Sheet-metal covers on a nitrogen-filled hull are held down by hand knobs and studs with M6 threads. I need the anchor that receives one thread.

Take the deck's top face as z = 0. The deck is 5 mm weldable steel with a 14.2 mm hole at each place, reachable from below before the hull is closed. A sponge gasket, 5 mm thick when free, lies on the deck with a 14.5 mm hole. The cover must stop at z = 3.4 however hard someone turns the knob. The cover's own hole is up to 9.5 mm. Threads enter up to 12.5 mm below the cover's underside.

No gas may pass along the thread. At proof pressure a knob pulls with about 140 N. There are 22 on a vehicle, so 66 a year.

Gas must not follow the thread, so the hole is blind. I turn the boss from S235 bar, which welds readily to the deck.

A 14 mm neck passes up through the deck, and an 18 mm shoulder stops against its underside. The neck is 8.4 mm long: 5 for the deck and 3.4 above it. Its top face is therefore the cover's stop and sets the gasket's squeeze. The cover's 9.5 mm hole still leaves a ring of metal to sit on. The shoulder also takes the knob's pull directly and gives an edge to weld all round from below.

The M6 thread is 14 mm deep, 1.5 more than the longest stud needs. The drill goes to 16 mm, and with its point about 3.5 mm of solid metal remains in the 21 mm length.

The model, in build123d:

```python
"""Knob boss. Here z = 0 is its top face, where the cover seats, 3.4 above the deck's top face."""

import math
from build123d import *

DECK_T = 5
GASKET_SET = 3.4
BOSS_D, BOSS_NECK, BOSS_L, BOSS_TAP, BOSS_DRILL = 18, 14, 21, 14, 16  # blind bosses that stand through the deck and stop the covers


def half_section(steps):
    """The half section of a round piece about z, from its corners as (diameter, z)."""
    with BuildSketch(Plane.XZ) as section:
        with BuildLine():
            Polyline(*[(d / 2, z) for d, z in steps], close=True)
        make_face()
    return section.sketch


BOSS_OUTSIDE = [(BOSS_NECK - 1, 0), (BOSS_NECK, -0.5), (BOSS_NECK, -GASKET_SET - DECK_T), (BOSS_D, -GASKET_SET - DECK_T), (BOSS_D, -BOSS_L)]
d = 6
core = 5

point = core / 2 / math.tan(math.radians(59))
with BuildPart() as post:
    revolve(half_section(BOSS_OUTSIDE + [(0, -BOSS_L), (0, -BOSS_DRILL - point), (core, -BOSS_DRILL), (core, -BOSS_TAP), (d, -BOSS_TAP), (d, 0)]), Axis.Z)

result = post.part
```
